A drone's satellite antenna with its compass, 40 g in all, stands about 130 mm above the top plate on a round rod 4 mm thick, and this part joins that rod to the plate. With the rod's axis as datum, an M4 button screw 8 mm long comes up through the 2 mm plate on the axis, and a 2.2 mm hole in the plate 7 mm from it takes a 2 × 6 mm spring pin that fixes the compass heading; the rod's lower end is 16 mm above the plate, and the plate's edge is 15 mm from the axis. Allow for a 5 N sideways knock at the antenna, steady vibration and spray mist, keep magnetic material away from the compass, and plan for 50 a year.

The knock gives 5 N × 0.13 m = 0.65 N m at the plate. A base 20 mm across tips about its edge, 10 mm from the screw, so the screw holds only 65 N. The base also stays 5 mm inside the plate's edge.

The part is turned from 6061, which doesn't disturb a compass. A cone leads from the 3 mm thick rim to a 10 mm stem, 26 mm high in all. From the top, a 4.1 mm bore takes 10 mm of the rod, with 0.05 mm all round for adhesive.

The M4 thread is 8 mm deep and the screw uses 6 mm of it. Between its drilled hole and the rod's seat, 5 mm stay solid. The pin hole is the one feature off the axis: 2 mm wide and 4 mm deep, which leaves 2 mm of the pin for the plate. The cone still covers the hole by 1 mm at its outer side.

CAD program (build123d, mm):

```python
"""Mast foot."""

from build123d import *

PITCH = {3: 0.5, 4: 0.7, 5: 0.8, 6: 1}
MAST_D = 4
MAST_GRIP = 10
MAST_FOOT_H = 26
MAST_SEAT = MAST_D + 0.1
MAST_TAP = 8
MAST_PIN, MAST_PIN_AT, MAST_PIN_GRIP = (2, 6), 7, 4  # the spring pin's diameter and length, its distance from the axis, and its depth in the foot
Z = Vector(0, 0, 1)


def rod(d, start, end, mode=Mode.ADD):
    run = Vector(end) - Vector(start)
    add(Solid.make_cylinder(d / 2, run.length, Plane(start, z_dir=run)), mode=mode)


def bore(d, start, end):
    rod(d, start, end, Mode.SUBTRACT)


def tapped(size, mouth, way, depth):
    """A blind thread, and its drilled hole four pitches deeper."""
    bore(size, mouth, Vector(mouth) + way * depth)
    bore(size - PITCH[size], mouth, Vector(mouth) + way * (depth + 4 * PITCH[size]))


def spun(profile, mode=Mode.ADD):
    """A profile of (radius, height), turned about Z."""
    with BuildSketch(Plane.XZ) as half:
        Polygon(*profile, align=None)
    revolve(half.sketch, Axis.Z, mode=mode)


with BuildPart() as foot:
    spun([(0, 0), (10, 0), (10, 3), (5, 8), (5, MAST_FOOT_H - 1), (4, MAST_FOOT_H), (0, MAST_FOOT_H)])
    tapped(4, (0, 0, 0), Z, MAST_TAP)
    bore(MAST_PIN[0], (0, -MAST_PIN_AT, 0), (0, -MAST_PIN_AT, MAST_PIN_GRIP))
    bore(MAST_SEAT, (0, 0, MAST_FOOT_H), (0, 0, MAST_FOOT_H - MAST_GRIP))

result = foot.part
```
